- Pressure hull for a battery pack, 74 mm in diameter, that is changed after every dive.
- Datum: the tube's middle. The flanges' collars stop against its ends at ±146.
- Flanges: spigots 75.8 mm in diameter and 24 long, widening to 77 near the collar. Two 3 mm O-rings sit 12.5 and 18.5 from the collar, in grooves 71 mm across, and need about 16% squeeze.
- A 2 mm nylon cord, fed in from outside, locks each flange 4.5 from the collar. The flange's half of its groove is 75.2 mm across.
- Supports: two cradles centred at +105 and −59. Their rubber liners have paired ribs, 7.5 mm over both, which must stop the tube sliding.
- Loads: 1.0 MPa outside; up to 0.06 MPa inside before a valve opens.
- Salt water; 200 a year.

Outside pressure tries to fold the tube, so the wall is thickest where no flange backs it. Acrylic doesn't corrode in salt water. At 86 mm outside and 75 mm inside it buckles near 0.92 x 3,000 x (5.5/40.25)^2.5 / (244/40.25) = 3.1 MPa, three times the load.

Each end is bored to 76 mm for 26 mm, which gives the O-rings an exact seat. The mouth opens to 77.4 mm, so the rings pass the cord's groove and slot without touching their edges. A 2 mm taper then squeezes them gently. The groove leaves only 3.2 mm of wall, but it lies outside the rings, with water on both sides.

Two bands, 9 mm wide and 0.75 mm deep, are turned at the cradles. Their shoulders catch the liners' ribs and hold the tube lengthwise. They leave 4.75 mm of wall, which all along would still hold 2.2 MPa.

CAD program (FreeCAD, mm):

```python
"""Lower tube."""

import FreeCAD as App
import Part
from FreeCAD import Vector

LOWER = dict(front=-169, length=292, outer=86, bore=76, cradle=82)
SEAL_SEAT, SEAT_STEP = 26, 0.5  # the tube is bored right through, a little narrower between the seats
BAND, BAND_DEPTH = 9, 0.75  # turned at each cradle: it gives the liners an exact diameter, and their ribs a shoulder each way
MOUTH = 7.5
BREAK = 0.5
SEAL_LEAD = (2, 0.7)  # 20 degree lead-in: length, depth
LOCK_GROOVE = 2.15
LOCK_DEPTH = 1.1
LOCK_AT = 4.5
LOCK_FEED = 2.5
LOCK_TAIL = 28


def outline(corners):
    """A face in the XZ plane through corners (x, z)."""
    points = [Vector(x, 0, z) for x, z in corners]
    return Part.Face(Part.makePolygon(points + points[:1]))


def slot(start, end, width, y):
    """A slot face at height y, between two centres (x, z) at the same z."""
    (x1, z), (x2, _) = sorted([start, end])
    r = width / 2
    edges = [
        Part.LineSegment(Vector(x1, y, z - r), Vector(x2, y, z - r)),
        Part.Arc(Vector(x2, y, z - r), Vector(x2 + r, y, z), Vector(x2, y, z + r)),
        Part.LineSegment(Vector(x2, y, z + r), Vector(x1, y, z + r)),
        Part.Arc(Vector(x1, y, z + r), Vector(x1 - r, y, z), Vector(x1, y, z - r)),
    ]
    return Part.Face(Part.Wire([e.toShape() for e in edges]))


def groove(inner, outer, low, high):
    """A ring about Z between two radii and two heights."""
    base = Vector(0, 0, low)
    return Part.makeCylinder(outer, high - low, base).cut(Part.makeCylinder(inner, high - low, base))


def mouth_radius(housing):
    return housing["bore"] / 2 + SEAL_LEAD[1]


def bands(housing):
    """Where the cradles lie, from the tube's middle."""
    return [way * housing["cradle"] - housing["front"] - housing["length"] / 2 for way in (1, -1)]


housing = LOWER

end, seat, mouth, outer = housing["length"] / 2, housing["bore"] / 2, mouth_radius(housing), housing["outer"] / 2
half = [(seat - SEAT_STEP, end - SEAL_SEAT - 1), (seat, end - SEAL_SEAT), (seat, end - MOUTH - SEAL_LEAD[0]), (mouth, end - MOUTH), (mouth, end - BREAK),
        (mouth + BREAK, end), (outer, end)]
profile = outline(half + [(r, -z) for r, z in reversed(half)])
tube = Part.makeSolid(profile.revolve(Vector(0, 0, 0), Vector(0, 0, 1), 360))

for z in bands(housing):
    tube = tube.cut(groove(outer - BAND_DEPTH, outer + 1, z - BAND / 2, z + BAND / 2))

for way in (1, -1):
    z = way * (end - LOCK_AT)
    tube = tube.cut(groove(seat, mouth + LOCK_DEPTH, z - LOCK_GROOVE / 2, z + LOCK_GROOVE / 2))
    feed = slot((0, z), (way * LOCK_TAIL, z), LOCK_FEED, -(mouth - LOCK_DEPTH))
    tube = tube.cut(feed.extrude(Vector(0, -outer, 0)))

result = tube.removeSplitter()
Part.show(result)
```
